- Carries a fruit peeler's blade at the end of a sprung arm, and rides on the skin to set the depth of cut.
- Datum, seen from above: the arm's 9 mm hole for an M8 bolt, on the face toward the fruit. The arm is flat bar, 40 high.
- The blade's line starts 25 mm further out along the arm and leaves it at 75°. Contact with the skin is 61 mm along this line.
- A channel, 32 high, runs from 5 to 52 mm along the line, on the side away from the arm. Its flanges are cut back beside the shoe, so they meet this part and are welded to it only from 5 to 41 mm. It holds a looped blade, 13.5 mm radius, centred at 51 mm, with its edge 1 mm from this part.
- The blade's M8 socket screw, head 13 mm, goes in through this part at 31 mm.
- The arm travels up and down and must climb on to the fruit's end.
- Load: 29 N pressing, 30 N drag along the arm.
- 200 a year; juice.

One strip of 304, 3 mm thick and 40 high, bent once, gives both the mounting leg and the shoe. It is laser cut, folded and ground, then welded to the channel.

The shoe's nose has a radius of 12 mm, nearly concentric with the blade's loop, so the depth of cut stays nearly even where the skin slopes toward the fruit's ends. Behind the nose, flanks at 30° push the arm outward as it climbs on to the fruit. The nose is ground to a 30° bevel on the side away from the blade. A land of 0.5 mm remains next to the edge, and the bevel lies on the curved skin.

A 14 mm hole lets the blade's screw and its key through. The highest stress is at the arm's bolt, where 31 mm of width remains. Drag and pressing together give about 2.95 Nm there, or 63 MPa.

CAD program (CadQuery, mm):

```python
"""Knife bracket. Its round nose is the shoe, bevelled so that it lies flat on the skin.

The origin is where the blade's line starts, 25 mm beyond the arm's hole and at mid-height.
x runs outward along the arm, y toward the fruit and z up.
"""

from math import cos, radians, sin, tan
import cadquery as cq

strip = 3
arm_h = 40
arm_bolt_u = 213
bracket_u, corner_u, head_angle, shoe_l = 163, 238, 75, 61
shoe_r, shoe_flank, shoe_land, shoe_bevel = 12, 30, 0.5, 30  # the nose follows the blade's loop, and its flanks lead on to the fruit
head_bolt = 31
CLEAR = {4: 4.5, 5: 5.5, 6: 6.6, 8: 9, 10: 11, 12: 13.5}
SOCKET = {4: (7, 3), 5: (8.5, 4), 6: (10, 5), 8: (13, 6)}  # head, key


def polar(r, angle):
    return r * cos(radians(angle)), r * sin(radians(angle))


def folded(points, inner, t, height):
    """Folded sheet; the points run clockwise along its outer face, and the inner ones back."""
    return (
        cq.Workplane("XY")
        .polyline(points + inner)
        .close()
        .extrude(height / 2, both=True)
        .edges(cq.selectors.NearestToPointSelector((*points[1], 0)))
        .fillet(2 * t)
        .edges(cq.selectors.NearestToPointSelector((*inner[1], 0)))
        .fillet(t)
    )


shoe_apex = shoe_l - shoe_r + shoe_r / sin(radians(shoe_flank))

# The leg's outer face, with its normal into the strip
leg = cq.Plane(origin=(0, 0, 0), xDir=(*polar(1, head_angle), 0), normal=(*polar(1, head_angle + 90), 0))


def nose(depth):
    """Outline of the shoe, at a depth below the leg's outer face."""
    back, half = polar(150, shoe_flank)
    x, y = polar(shoe_r, 90 - shoe_flank)
    x += shoe_l - shoe_r
    return (
        cq.Workplane(leg)
        .workplane(offset=depth)
        .moveTo(shoe_apex - back, -half)
        .lineTo(x, -y)
        .threePointArc((shoe_l, 0), (x, y))
        .lineTo(shoe_apex - back, half)
        .close()
    )


arm_end = bracket_u - corner_u
inner_corner = (-strip / tan(radians((180 - head_angle) / 2)), strip)
inner_tip = leg.toWorldCoords((shoe_apex, 0, strip)).toTuple()[:2]
part = folded(
    [polar(shoe_apex, head_angle), (0, 0), (arm_end, 0)],
    [(arm_end, strip), inner_corner, inner_tip],
    strip,
    arm_h,
)

# Waste around the nose: square to the sheet at the land, then bevelled
waste = (
    cq.Workplane(leg)
    .workplane(offset=-1)
    .moveTo(55, 0)
    .rect(50, arm_h + 10)
    .extrude(strip + 2)
    .cut(nose(-2).extrude(2 + shoe_land))
    .cut(nose(shoe_land).extrude(strip + 1, taper=shoe_bevel))
)
part = part.cut(waste)

part = part.cut(
    cq.Workplane("ZX").moveTo(0, arm_bolt_u - corner_u).circle(CLEAR[8] / 2).extrude(strip)
)
part = part.cut(  # for the blade's screw and its key
    cq.Workplane(leg).moveTo(head_bolt, 0).circle(SOCKET[8][0] / 2 + 0.5).extrude(strip)
)

result = part
```
